- Job: the lower skin of a quadcopter's frame. It clamps four arm roots from below and carries the camera end.
- Datum: middle of the frame, x toward the tail, y to the side, mm.
- M3 screws pass up through it at (-34, ±28), (33, ±26), (-19, ±28), (20.5, ±26) and on a 30.5 square about the datum.
- Two standoffs, 5.5 across, stand on it at (-111.5, ±18.5). The camera between them reaches forward to x = -114.
- A spare board may be fitted at x = -62, on a 30.5 square (M3) or a 20 square (M2).
- A 22 mm round opening in the arm roots at the datum continues through this part.
- Load: each side's motors bend the frame with 13,050 N mm. The upper skin's mid-plane lies 6.5 mm above this part's upper face.
- Flown outdoors, landed on gravel. 10,000 a year.

The plate works mainly in tension. With 2 mm of thickness the skins' mid-planes are 7.5 mm apart, so the pull is 13,050 / 7.5 = 1,740 N. Counting only the 66 mm under the upper skin, 44 mm of width remains beside the 22 mm opening. That gives 20 MPa, so 2 mm is ample.

It is aluminium 7075-T6, pierced and blanked in a die at this volume, then tumbled and anodised. Every hole is at least as wide as the sheet is thick, so all of them can be punched.

The outline is drawn taut round the screws: 4.8 mm radius at the arm roots and 4.2 mm at the nose standoffs, with hollows between to save metal. The front edge reaches x = -117, so with the frame level the plate meets an upright post, slim enough to pass between the propellers, before the lens does. A wall meets the propellers first. The plate doesn't guard the lens from a branch at the lens's own height, some 20 mm above the plate, nor from such a post once the nose dips by 10 to 14°, depending on the camera's tilt, as it does in fast flight. A 17 mm hole, two slots and a small window lighten the nose round the spare board's place.

The part in CadQuery (millimetres):

```python
"""Nose plate."""

import math
import cadquery as cq

SIDES = (-1, 1)  # left, right
PLATE_T = 2
NOSE_POST = (-111.5, 18.5)
FRONT_POST = (-34, 28)
REAR_POST = (33, 26)
FRONT_BOLT = (-19, 28)
REAR_BOLT = (20.5, 26)
STACK = 30.5  # the standard 30.5 mm square of flight boards
MINI_STACK = 20  # the standard 20 mm square
BAY_X = -62  # spare board place in the nose
M3_HOLE = 3.2
M2_HOLE = 2.2
BOSS_R = 4.8  # outline round the screws at the arm roots
END_R = 4.2
WAIST = [(*REAR_POST, BOSS_R), (*REAR_BOLT, BOSS_R), (1, 40, -16), (*FRONT_BOLT, BOSS_R), (*FRONT_POST, BOSS_R)]
NOSE_OUTLINE = [
    (60, 0, -26), *WAIST, (-44, 25.5, -5), (-49, 17, 3.5), (-55, 21, -3.5), (-71, 21, -3.5), (BAY_X - STACK / 2, STACK / 2, 4.4),
    (-84, 21, -3.5), (-104, 20.5, -3), (*NOSE_POST, END_R), (-114, 10.5, -3.5), (-111, 0, 6.2)]
BAY_D = 17
BAY_SLOT = (11, 5)
BAY_SLOT_X = (-41.5, -88)
NOSE_WINDOW = [(-111.5, 0), (-103, -6), (-94.5, 0), (-103, 6)]
STACK_WINDOW = 22  # through both plates and the arms' roots


def both(*places):
    """Each place on the left and on the right."""
    return [(x, side * y) for x, y in places for side in SIDES]


def square(x, size):
    return both((x - size / 2, size / 2), (x + size / 2, size / 2))


def mirrored(half):
    return half + [(x, -y, r) for x, y, r in reversed(half) if y]


def taut(circles):
    """The closed line drawn counter-clockwise round the circles."""
    pairs = list(zip(circles, circles[1:] + circles[:1]))
    ways = [math.atan2(b[1] - a[1], b[0] - a[0]) + math.asin((a[2] - b[2]) / math.dist(a[:2], b[:2])) for a, b in pairs]
    touch = lambda c, way: (c[0] + c[2] * math.sin(way), c[1] - c[2] * math.cos(way))
    line = cq.Workplane("XY").moveTo(*touch(circles[0], ways[-1]))
    for (a, b), before, way in zip(pairs, ways[-1:] + ways, ways):
        hand = math.copysign(1, a[2])
        wrap = hand * (hand * (way - before) % math.tau)
        line = line.threePointArc(touch(a, before + wrap / 2), touch(a, way)).lineTo(*touch(b, way))
    return line.close()


nose_window = cq.Workplane("XY").polyline(NOSE_WINDOW).close().extrude(PLATE_T).edges("|Z").fillet(2)

plate = (
    taut(mirrored(NOSE_OUTLINE))
    .extrude(PLATE_T)
    .cut(nose_window)
    .pushPoints([(0, 0)])
    .circle(STACK_WINDOW / 2)
    .cutBlind(PLATE_T)
    .pushPoints([(BAY_X, 0)])
    .circle(BAY_D / 2)
    .cutBlind(PLATE_T)
    .pushPoints([(x, 0) for x in BAY_SLOT_X])
    .slot2D(*BAY_SLOT, angle=90)
    .cutBlind(PLATE_T)
    .pushPoints([*both(NOSE_POST, FRONT_POST, REAR_POST, FRONT_BOLT, REAR_BOLT), *square(0, STACK), *square(BAY_X, STACK)])
    .circle(M3_HOLE / 2)
    .cutBlind(PLATE_T)
    .pushPoints(square(BAY_X, MINI_STACK))
    .circle(M2_HOLE / 2)
    .cutBlind(PLATE_T)
)

result = plate
```
